The welded base of a 1.9 t machine has a thick floor plate along each side and nothing between them. A tray of electrical units, 125 kg in all, has to rest across the gap.

- Design the cross member that bridges it; two are used, 400 mm apart.
- The plates are mild steel, 25 mm thick, with straight edges 940 mm apart.
- The tray lies on top of the plates, so the member's top must be level with them.
- Covers end 3 mm below the plates' underside; nothing may hang lower.
- Take half the tray's load on one member, evenly spread: 610 N. Sag under 2 mm.
- It also keeps the plates at their distance while the base is welded.
- Dry indoor use.
- 600 a year.

The member has 28 mm of height at most and a 940 mm span, so it needs a section that is stiff for its height and easy to weld to a plate edge. I take S235 rectangular tube, 50 x 25 x 3 mm, laid flat. At 25 mm high it matches the plates, so top and underside both come level and the ends butt fully against the edges.

With I of about 38,000 mm⁴, 610 N spread over the span makes it sag 5FL³/384EI = 0.8 mm as a simply supported beam. The stress is 610 x 940/8/3,050, about 24 MPa. A flat bar of the same outline would be stiffer, but more than twice as heavy, for no need.

Two square saw cuts, 940 mm apart, are all the work. There are no holes, because the tray only rests here.

The model, in OpenSCAD:

```openscad
// Floor beam.

$fn = 96;

SOLE_LEDGE = 470;
FLOOR_BEAM = [50, 25];
TUBE_WALL = 3;
TUBE_R = 4;
eps = 0.01;

module rounded_rect(size, r) {
    offset(r = r)
        square([size[0] - 2 * r, size[1] - 2 * r], center = true);
}

// Extrudes a sketch drawn in (y, z) along X.
module pad_x(start, end) {
    translate([start, 0, 0])
        rotate([90, 0, 90])
            linear_extrude(height = end - start)
                children();
}

module tube_x(size, start, end, wall = TUBE_WALL, r = TUBE_R) {
    difference() {
        pad_x(start, end)
            rounded_rect(size, r);
        pad_x(start - eps, end + eps)
            rounded_rect([size[0] - 2 * wall, size[1] - 2 * wall], r - wall);
    }
}

tube_x(FLOOR_BEAM, -SOLE_LEDGE, SOLE_LEDGE);
```
